Please design the output-side half of a vane drive's housing. It roofs the air chamber and carries the main bearing. Datum: joint plane and shaft axis, y towards the foot.

The vane needs a radius of 41.5 mm and a height of 10.5, up to y = 12; its outer corner is rounded to 7 mm, and its 27 mm hub needs a radius of 14.2. A barrier fills a pocket from y = 10 to 23, 8.6 widening to 11.6 mm. The rear half carries the joint seal round both, in a groove 1.5 mm wide: its middle runs at a radius of 43 mm and at y = 13.5, and round the pocket at x = ±7.3 and y = 24.5. The bearing is 20 x 37 x 9, its inner face 15 mm up; a 20 x 1.5 O-ring seals the 19.9 mm shaft below it.

The rear half brings screws from behind: M5 at x = ±35.5, y = 20.5 and at ±55, 7.5, and six M3 at a radius of 46.2 mm, every 30 degrees from -15 to -165. Its ear holes at ±55 open into recesses 9 mm wide and 6.5 deep. Two 4 mm dowels stand at ±20.5, 20.5. The rear half's flat side, at y = 28, bolts to the foot. No hole may show on the output side.

Loads are 8 bar inside and 0.9 kN across the bearing. Yearly need: 10,000.

A roof, a bearing boss and a dozen blind holes in one piece call for die casting, here in zinc, with the joint face, bores and threads machined afterwards.

The roof is 4.5 mm thick against the 8 bar. The bearing sits in a boss of 42 mm, which leaves a wall of 2.3 to 2.5 mm round the outer ring. Seat, shaft bore and O-ring groove are cut in one set-up, and the seat's shoulder is relieved so that it touches only the outer ring.

All threads are blind, so the outside stays closed. That is hard in the ears, which are only 6.2 mm thick. A spigot of 8.5 mm reaches 6.4 mm into each recess of the rear half and brings the M5 thread to 10.4 mm. Pockets cored from the joint face keep the thick corners even. The straight side stops 0.3 mm short of the rear half's, so that only one casting bears on the foot.

The part in FreeCAD (millimetres):

```python
"""Front shell."""

import math
import FreeCAD as App
import Part
from FreeCAD import Vector

BODY_R = 49.5
BODY_BACK = 28  # the straight side, inside the foot
FRONT_H, FRONT_BAND, FRONT_FLAT_R = 15, 6.6, 34  # height, upright rim, and where the dome starts to fall towards it
EAR_X, EAR_Y, EAR_SLANT = 61.5, 2.3, 24
EAR_DROP, EAR_EDGE_R, EAR_CORNER_R = 0.4, 1.3, 2
FRONT_BOSS_D, FRONT_ROOT_R = 42, 0.8
DRAFT_OUT, DRAFT_IN, DRAFT_PIN = 1.2, 2, 2
STOCK = 0.5  # on the machined faces of the castings
LEAD_IN, SMALL_LEAD_IN = 0.4, 0.3
PRESS = 0.02  # play of the dowels in this half; they are pressed into the rear half
CHAMBER_R, CHAMBER_CORNER_R = 41.5, 7
FRONT_DEPTH = 10.5
CHAMBER_END, END_WALL_R = 12, 2  # end walls and their fillet
HUB_ROOM_R = 14.2
POCKET_MOUTH, POCKET_BACK, POCKET_Y = 4.3, 5.8, 23  # dovetail for the barrier, half widths
CORE_R, CORE_FLOOR_R = 1.5, 0.5  # pockets cored from the joint face to keep the walls even: x0, x1, y0, y1, depth
FRONT_POCKETS = [(9, 16.8, 15.8, 25.5, 12.3), (24, 31.3, 15.3, 25.5, 12.3), (39.7, 44, 15.5, 25.5, 9.2), (42, 47.5, 15.5, 25.5, 6.5),
                 (44.2, 59, 17.2, 25.5, 3.8), (45.5, 58.8, 13.5, 22, 3.7), (44.6, 47.8, -5, 11.5, 6)]
RIM_POCKET_L, RIM_POCKET_W = 14, 3.2  # between the rim screws
FRONT_RIM_POCKET = 6
M5 = 5
M5_CORE = 4.2
M5_CAST_CORE = 3.7
M3 = 3
M3_CORE = 2.5
DRILL_POINT = 140
RIM_SCREWS = 6
RIM_SCREW_R = 46.2
RIM_THREAD, RIM_DRILL, RIM_CORE_DEPTH = 6.8, 7.6, 5
BAR_SCREW_AT = (35.5, 20.5)
BAR_THREAD, BAR_DRILL = 10.5, 12
EAR_SCREW_AT = (55, 7.5)
SPIGOT_D = 8.5
SPIGOT_H = 6.4
EAR_THREAD, EAR_DRILL = 10.4, 11.6
DOWEL_AT = (20.5, 20.5)
DOWEL_D = 4
DOWEL_HOLE = 5.5
DOWEL_CORE = 10.5
FRONT_SHELL_GAP = 0.3  # only the rear shell's milled side bears on the foot
FRONT_BEARING = (20, 37, 9, 25, 34)
SEAT_FIT, RING_RELIEF = 0.01, 0.3  # the seat is K7, and its shoulder clears the inner ring
FRONT_SHOULDER = 15
GLAND_W, GLAND_DEPTH, GLAND_GAP = 2, 1.34, 0.2  # rotary gland: the O-ring stands unstretched in the shell, squeezed by a tenth
SEAL_LAND_D = FRONT_BEARING[0] - 0.1

UP = Vector(0, 0, 1)


def tan(degrees):
    return math.tan(math.radians(degrees))


def polar(r, degrees):
    return r * math.cos(math.radians(degrees)), r * math.sin(math.radians(degrees))


def both_sides(x, *rest):
    return [(x, *rest), (-x, *rest)]


def copies(shape, places):
    return [shape.translated(Vector(*place)) for place in places]


def turned(*points):
    """A solid of revolution about z from (radius, height) corners."""
    corners = [Vector(r, 0, z) for r, z in points]
    return Part.Face(Part.makePolygon(corners + corners[:1])).revolve(Vector(), UP, 360)


def outline(corners, z, lean=0):
    """A closed wire at height z from counterclockwise (x, y, radius) corners, with its sides moved in by lean."""
    points = [Vector(x, y, z) for x, y, _ in corners]
    rounds = []
    for i, point in enumerate(points):
        r = corners[i][2]
        before = (point - points[i - 1]).normalize()
        after = (points[(i + 1) % len(points)] - point).normalize()
        inward = UP.cross(before) + UP.cross(after)
        bend = 1 + before.dot(after)
        corner = point + inward * (lean / bend)
        if r:
            r -= lean
            reach = r * before.cross(after).z / bend
            middle = corner + inward * (r / bend - r / inward.Length)
            rounds.append((corner - before * reach, middle, corner + after * reach))
        else:
            rounds.append((corner,))
    edges = []
    for this, following in zip(rounds, rounds[1:] + rounds[:1]):
        if len(this) == 3:
            edges.append(Part.Arc(*this).toShape())
        edges.append(Part.makeLine(this[-1], following[0]))
    return Part.Wire(edges)


def tapered(corners, z, height, draft):
    """A prism that narrows upward."""
    return Part.makeLoft([outline(corners, z), outline(corners, z + height, height * tan(draft))], True, True)


def drafted(d, z0, z1, draft=DRAFT_PIN):
    """A core pin or boss, d across at z0, that narrows towards z1."""
    return turned((0, z0), (d / 2, z0), (d / 2 - abs(z1 - z0) * tan(draft), z1), (0, z1))


def core_pin(d, z0, z1, draft=DRAFT_PIN, floor_r=CORE_FLOOR_R):
    """A blind cored hole, rounded at its floor."""
    pin = drafted(d, z0, z1, draft)
    return pin.makeFillet(floor_r, [e for e in pin.Edges if abs(e.CenterOfMass.z - z1) < 0.01])


def drilled(d, depth, thread=None, thread_depth=0, point=DRILL_POINT, lead=SMALL_LEAD_IN):
    """A blind hole from z = 0 upward, with a lead-in, and its thread at the major diameter."""
    r = (thread or d) / 2
    mouth = [(r + lead, 0), (r, lead)]
    step = [(r, thread_depth), (d / 2, thread_depth)] if thread else []
    return turned((0, 0), *mouth, *step, (d / 2, depth), (0, depth + d / 2 * tan(90 - point / 2)))


def shell_section(high, band, flat_r, stock=0):
    """Half the cross section of a shell."""
    crease = Vector(BODY_R - band * tan(DRAFT_OUT), 0, band)
    flat_end = Vector(flat_r, 0, high)
    sides = Part.makePolygon([flat_end, Vector(0, 0, high), Vector(0, 0, -stock),
                              Vector(BODY_R + stock * tan(DRAFT_OUT), 0, -stock), crease])
    # the dome leaves the flat tangentially
    across, fall = crease.x - flat_r, high - band
    r = (across ** 2 + fall ** 2) / (2 * fall)
    half = math.atan2(fall, across)
    middle = Vector(flat_r + r * math.sin(half), 0, high - r + r * math.cos(half))
    dome = Part.Arc(crease, middle, flat_end).toShape()
    return Part.Face(Part.Wire(sides.Edges + [dome]))


def shell_skin(high, band, flat_r, boss_d, root_r, boss_top):
    """Half-round dome, straight side, two ears and the bearing boss."""
    section = shell_section(high, band, flat_r, STOCK)
    long = BODY_BACK + 3

    root = (flat_r, EAR_Y - (EAR_X - flat_r) * tan(EAR_SLANT))
    plan = [(-EAR_X, long, 0), (-EAR_X, EAR_Y, EAR_CORNER_R), (-root[0], root[1], 0),
            (root[0], root[1], 0), (EAR_X, EAR_Y, EAR_CORNER_R), (EAR_X, long, 0)]
    ears = tapered(plan, -STOCK, band - EAR_DROP + STOCK, DRAFT_OUT)
    ears = ears.makeFillet(EAR_EDGE_R, [e for e in ears.Edges
                                        if e.CenterOfMass.z > band - EAR_DROP - 0.01 and e.CenterOfMass.y < long - 1])

    side = section.extrude(Vector(0, long, 0))
    skin = section.revolve(Vector(), Vector(0, 0, -1), 180)
    skin = skin.fuse([side, side.mirror(Vector(), Vector(1, 0, 0))]).removeSplitter()
    skin = skin.fuse(ears).removeSplitter()
    skin = skin.fuse(drafted(boss_d, high, boss_top, DRAFT_OUT)).removeSplitter()
    rounds = [e for e in skin.Edges if isinstance(e.Curve, Part.Circle) and abs(2 * e.Curve.Radius - boss_d) < 1]
    skin = skin.makeFillet(root_r, [e for e in rounds if abs(e.CenterOfMass.z - high) < 0.1])
    return skin.makeFillet(LEAD_IN, [e for e in skin.Edges if e.CenterOfMass.z > boss_top - 0.01])


def barrier_pocket(depth):
    plan = [(-POCKET_MOUTH, CHAMBER_END - 2, 0), (POCKET_MOUTH, CHAMBER_END - 2, 0),
            (POCKET_BACK, POCKET_Y, 1.5), (-POCKET_BACK, POCKET_Y, 1.5)]
    return tapered(plan, 0, depth, DRAFT_IN)


def chamber(depth):
    """The room that the vane sweeps in one shell, with the pocket for the barrier."""
    x, y = 1.5 * CHAMBER_R, CHAMBER_END - 2 * CHAMBER_R
    ends = tapered([(-x, y, 0), (x, y, 0), (x, CHAMBER_END, 0), (-x, CHAMBER_END, 0)], 0, depth + 1, DRAFT_IN)
    room = core_pin(2 * CHAMBER_R, 0, depth, DRAFT_IN, CHAMBER_CORNER_R).common(ends)
    end_wall = max(room.Faces, key=lambda f: f.CenterOfMass.y)
    room = room.makeFillet(END_WALL_R, [e for e in end_wall.Edges if e.CenterOfMass.z > 0.1])
    room = room.fuse(barrier_pocket(depth)).removeSplitter()
    room = room.fuse(drafted(2 * HUB_ROOM_R, 0, depth, DRAFT_IN)).removeSplitter()
    mouth = min(room.Faces, key=lambda f: f.CenterOfMass.z)
    return room.fuse(mouth.extrude(Vector(0, 0, -STOCK)))


def pocket_core(long, wide, deep):
    x, y = long / 2, wide / 2
    core = tapered([(-x, -y, CORE_R), (x, -y, CORE_R), (x, y, CORE_R), (-x, y, CORE_R)], 0, deep, DRAFT_IN)
    return core.makeFillet(CORE_FLOOR_R, [e for e in core.Edges if e.CenterOfMass.z > deep - 0.01])


def rim_angles(between=False):
    """Where the rim screws stand on the half round, or the pockets between them."""
    step = 180 / RIM_SCREWS
    return [180 + step * (k + 1 if between else k + 0.5) for k in range(RIM_SCREWS - between)]


def rim_screw_places():
    return [polar(RIM_SCREW_R, angle) for angle in rim_angles()]


def shell_casting(skin, depth, bearing, shoulder, pockets, rim_pocket):
    """The skin with its chamber, cored bearing seat, lightening pockets and dowel leads."""
    bore, seat_d, seat_h, *_ = bearing
    casting = skin.cut(chamber(depth))
    casting = casting.cut(drafted(seat_d - STOCK, shoulder + seat_h, shoulder + STOCK))
    casting = casting.cut(drafted(bore - STOCK, shoulder + STOCK, depth, 2 * DRAFT_PIN))
    for x0, x1, y0, y1, deep in pockets:
        core = pocket_core(x1 - x0, y1 - y0, deep + STOCK)
        casting = casting.cut(copies(core, both_sides((x0 + x1) / 2, (y0 + y1) / 2, -STOCK)))
    core = pocket_core(RIM_POCKET_W, RIM_POCKET_L, rim_pocket + STOCK)
    casting = casting.cut([core.rotated(Vector(), UP, angle).translated(Vector(*polar(RIM_SCREW_R, angle), -STOCK))
                           for angle in rim_angles(between=True)])
    return casting.cut(copies(core_pin(DOWEL_D - 0.6, -STOCK, DOWEL_CORE), both_sides(*DOWEL_AT)))


def gland_middle(depth, shoulder):
    return (depth + shoulder - RING_RELIEF) / 2


def relief_d(bearing):
    """The shoulder is relieved to half way between the bearing's rings."""
    return (bearing[3] + bearing[4]) / 2


def bearing_bore(depth, bearing, shoulder, shaft_d):
    """Bearing seat with its lead-in, and the bore round the shaft with the groove for its O-ring."""
    top, seat, relief = shoulder + bearing[2], (bearing[1] - SEAT_FIT) / 2, relief_d(bearing) / 2
    bore, gland, z = shaft_d / 2 + GLAND_GAP, shaft_d / 2 + GLAND_DEPTH, gland_middle(depth, shoulder)
    return turned((0, depth), (bore + SMALL_LEAD_IN, depth), (bore, depth + SMALL_LEAD_IN), (bore, z - GLAND_W / 2), (gland, z - GLAND_W / 2),
                  (gland, z + GLAND_W / 2), (bore, z + GLAND_W / 2), (bore, shoulder - RING_RELIEF), (relief, shoulder - RING_RELIEF),
                  (relief, shoulder), (seat, shoulder), (seat, top - LEAD_IN), (seat + LEAD_IN, top), (0, top))


def behind_back():
    """Everything behind the drafted back of the shell."""
    x, y, lean = -2 * EAR_X, BODY_BACK - FRONT_SHELL_GAP, BODY_R * tan(DRAFT_OUT)
    corners = [Vector(x, y + lean, -BODY_R), Vector(x, 2 * BODY_R, -BODY_R),
               Vector(x, 2 * BODY_R, BODY_R), Vector(x, y - lean, BODY_R)]
    return Part.Face(Part.makePolygon(corners + corners[:1])).extrude(Vector(4 * EAR_X, 0, 0))


def front_casting():
    skin = shell_skin(FRONT_H, FRONT_BAND, FRONT_FLAT_R, FRONT_BOSS_D, FRONT_ROOT_R, FRONT_SHOULDER + FRONT_BEARING[2])
    casting = shell_casting(skin, FRONT_DEPTH, FRONT_BEARING, FRONT_SHOULDER, FRONT_POCKETS, FRONT_RIM_POCKET)
    casting = casting.cut(behind_back())
    casting = casting.fuse(copies(drafted(SPIGOT_D + 2 * STOCK, -STOCK, -SPIGOT_H - STOCK), both_sides(*EAR_SCREW_AT)))
    casting = casting.cut(copies(core_pin(M5_CAST_CORE, -SPIGOT_H - STOCK, EAR_THREAD - SPIGOT_H), both_sides(*EAR_SCREW_AT)))
    casting = casting.cut(copies(core_pin(M5_CAST_CORE, -STOCK, BAR_DRILL - STOCK), both_sides(*BAR_SCREW_AT)))
    return casting.cut(copies(core_pin(M3_CORE - 0.3, -STOCK, RIM_CORE_DEPTH), rim_screw_places()))


# joint face, milled round the two spigots
spigot = turned((0, -SPIGOT_H), (SPIGOT_D / 2 - LEAD_IN, -SPIGOT_H), (SPIGOT_D / 2, LEAD_IN - SPIGOT_H), (SPIGOT_D / 2, 0), (0, 0))
milled = Part.makeBox(3 * EAR_X, 3 * EAR_X, 2 * SPIGOT_H, Vector(-1.5 * EAR_X, -1.5 * EAR_X, -2 * SPIGOT_H))
milled = milled.cut(copies(spigot, both_sides(*EAR_SCREW_AT)))

shell = front_casting().cut(milled)
shell = shell.cut(bearing_bore(FRONT_DEPTH, FRONT_BEARING, FRONT_SHOULDER, SEAL_LAND_D))
shell = shell.cut(copies(drilled(M5_CORE, EAR_DRILL, M5, EAR_THREAD, point=180), both_sides(*EAR_SCREW_AT, -SPIGOT_H)))
shell = shell.cut(copies(drilled(M5_CORE, BAR_DRILL, M5, BAR_THREAD), both_sides(*BAR_SCREW_AT)))
shell = shell.cut(copies(drilled(M3_CORE, RIM_DRILL, M3, RIM_THREAD), rim_screw_places()))
shell = shell.cut(copies(drilled(DOWEL_D + PRESS, DOWEL_HOLE, lead=LEAD_IN), both_sides(*DOWEL_AT)))

result = shell.removeSplitter()
Part.show(result)
```
